- Fixed contact and wire terminal in one, for a motor starter's 400 V control circuit. It carries about 0.8 A when the magnet pulls in (320 VA / 400 V, estimated).
- Two serve in the contactor, where the moving bridge comes from above. Four serve in the overload relay, where it comes from below.
- Distances are from the bridge's middle. The contact tip, 4 mm across, is brazed on at 9 mm.
- Both seats have a 2.4 mm pilot hole at 16 mm and a 4.9 mm hole at 24 mm, at least 1.6 mm deep.
- The wire's M3 fork is screwed on at 24 mm, from above, with a 6.2 mm lock washer.
- In the relay the seat ends near 13 mm, so the tip overhangs. It bears up to 1.25 N.
- Room: from 5.2 to 30.5 mm along, 10 mm wide. In the contactor, two kerbs 1.5 mm high narrow it to 7.2 mm from 11 to 13 mm.
- 120,000 a year are needed.

Six places in two devices ask for the same thing: a tip, a fixing and a wire screw in line. One flat brass strip does it, since the tip can be brazed to either face. Brass takes a thread well and carries under 1 A with ease.

The strip is 7 mm wide, so it supports the full width of the 6.2 mm lock washer and lies between the contactor's kerbs with 0.1 mm to spare on each side. It runs from 6.5 to 29 mm. A 3.2 mm hole at 16 mm takes a 2.9 mm tapping screw into the seat.

At 24 mm the die draws a collar 1.4 mm down and taps it M3. With the 1.6 mm strip that makes 3 mm of thread, or six turns, without a nut. The collar drops into the seat's 4.9 mm hole. With the fixing screw 8 mm away, it stops the strip from turning when the wire is tightened.

The overhanging tip hardly loads it. At the 3.2 mm hole: 1.25 N × 7 mm / ((7 − 3.2) × 1.6² / 6 mm³) = 5.4 MPa.

The part in build123d (millimetres):

```python
"""Control contact."""

from build123d import *

DRAFT = 0.5
STRIP_TAP = (3, 1.4)
STRIP_W = 7
STRIP_T = 1.6
PIP_Y = 9
STRIP_FIX_Y = 16
STRIP_SCREW_Y = 24
FIX_HOLE = 3.2
MIDDLE = [(0, 0)]


def boss(size, z0, z1, at=MIDDLE, r=0, end_r=0, draft=DRAFT, sides=0, mode=Mode.ADD):
    """A drafted extrusion that narrows from z0 to z1. size: a diameter, (width, height) or (x0, x1, y0, y1).
    r rounds its corners, end_r the edges at z1."""
    with BuildSketch(Plane.XY.offset(z0)) as plan:
        with Locations(*at):
            if sides:
                RegularPolygon(size / 2, sides, major_radius=False)
            elif not isinstance(size, tuple):
                Circle(size / 2)
            elif len(size) == 2:
                Rectangle(*size)
            else:
                with Locations((size[0], size[2])):
                    Rectangle(size[1] - size[0], size[3] - size[2], align=Align.MIN)
        if r:
            fillet(plan.vertices(), r)
    solid = extrude(plan.sketch, abs(z1 - z0), taper=draft, mode=Mode.PRIVATE)
    if end_r:
        solid = Compound([s.fillet(end_r, s.edges().group_by(Axis.Z)[-1]) for s in solid.solids()])
    add(solid if z1 > z0 else solid.mirror(Plane.XY.offset(z0)), mode=mode)


def pocket(size, z0, z1, at=MIDDLE, **how):
    boss(size, z0, z1, at, mode=Mode.SUBTRACT, **how)


def slab(size, z0, z1, at=MIDDLE, **how):
    boss(size, z0, z1, at, draft=0, **how)


def hole(size, z0, z1, at=MIDDLE, **how):
    pocket(size, z0, z1, at, draft=0, **how)


def tapped(tap, thickness, z, at, way=-1):
    """Threads in collars that are extruded from the sheet's face at z, downward or upward."""
    d, height = tap
    slab(d + thickness, z, z + way * height, at)
    hole(d, z + way * height, z - way * thickness, at)


with BuildPart() as p:
    slab((-STRIP_W / 2, STRIP_W / 2, PIP_Y - 2.5, STRIP_SCREW_Y + 5), 0, STRIP_T, r=1)
    hole(FIX_HOLE, 0, STRIP_T, [(0, STRIP_FIX_Y)])
    tapped(STRIP_TAP, STRIP_T, 0, [(0, STRIP_SCREW_Y)])

result = p.part
```
